On top of a pipetting instrument's carriage, a palm-sized control lets the user ask for full pressing force with the second hand, and a lamp below must light it up. Heights count from the top of a fixed guide plate. A sleeve on the plate, 13.4 mm outside, rises to 17.5 mm; its bore runs from 7.9 mm at a height of -3 to 8.4 mm at the top. A coil spring, 16 mm outside, stands round the sleeve and pushes with 3.8 N when 20.7 mm long. On the axis, a switch's tip waits at -7.4 mm; it closes after 1.5 mm and bottoms at 3 mm. The cover above has a round opening of 57.4 mm, with its underside about 6 mm up. A leaning hand may press with 100 N, which must not reach the switch. 400 a year.

The switch closes after 1.5 mm and bottoms at 3 mm, so the button travels 2.5 mm. Its rim then lands on the guide plate, and the 100 N pass the switch by.

Translucent white polycarbonate, moulded, lets the lamp shine through and stands up to a leaning hand. The dome is 56 mm across with a 1.8 mm wall, which leaves 0.7 mm round it in the cover. A flange of 60 mm at its foot is wider than the opening.

A central stalk runs in the sleeve. It tapers from 8.2 to 7.6 mm, which is the mould's draft and also matches the bore: play starts at 0.15 mm a side and shrinks by only 0.03 mm over the travel. The stalk is hollow for a tapping screw, whose head reaches the switch, and a washer under that head stops the button from rising out. A flat seat inside the dome takes the spring.

CAD program (build123d, mm):

```python
"""Load button. Its stalk runs in the guide's sleeve, and the screw in the stalk's end presses the load switch.
The top of the guide plate, from which the heights count, lies on z = 202."""

from build123d import *

COVER_TOP = 207.5
BUTTON_D = 56
BUTTON_Z = 219.5
BUTTON_RISE = 5
BUTTON_RIM = COVER_TOP - 3
BUTTON_WALL = 1.8
BUTTON_TRAVEL = 2.5
STALK_R = (3.8, 4.1)
BUTTON_CEILING = BUTTON_Z + BUTTON_RISE - BUTTON_WALL
GUIDE_Z = (199, BUTTON_RIM - BUTTON_TRAVEL)
BUTTON_SPRING_D = 16

r, wall, top, end = BUTTON_D / 2, BUTTON_WALL, BUTTON_Z + BUTTON_RISE, GUIDE_Z[0]
shoulder, inside, seat = (r - 0.2, BUTTON_Z - 3), (r - wall - 0.2, BUTTON_Z - 3.4), (BUTTON_SPRING_D / 2 + 1, BUTTON_CEILING)
with BuildPart() as button:
    with BuildSketch(Plane.XZ):
        with BuildLine():
            Spline((0, top), (r - 8, top - 1.2), shoulder, tangents=((1, 0), (0.2, -1)))
            Polyline(shoulder, (r, BUTTON_RIM + 1.6), (r + 2, BUTTON_RIM + 1.6), (r + 2, BUTTON_RIM), (r - wall, BUTTON_RIM), inside)
            Spline(seat, (r - 8.4, top - 1.2 - wall), inside, tangents=((1, 0), (0.2, -1)))
            Polyline(seat, (STALK_R[1], BUTTON_CEILING), (STALK_R[0], end), (1.85, end), (1.55, BUTTON_CEILING), (0, BUTTON_CEILING), (0, top))
        make_face()
    revolve(axis=Axis.Z)

result = button.part
```
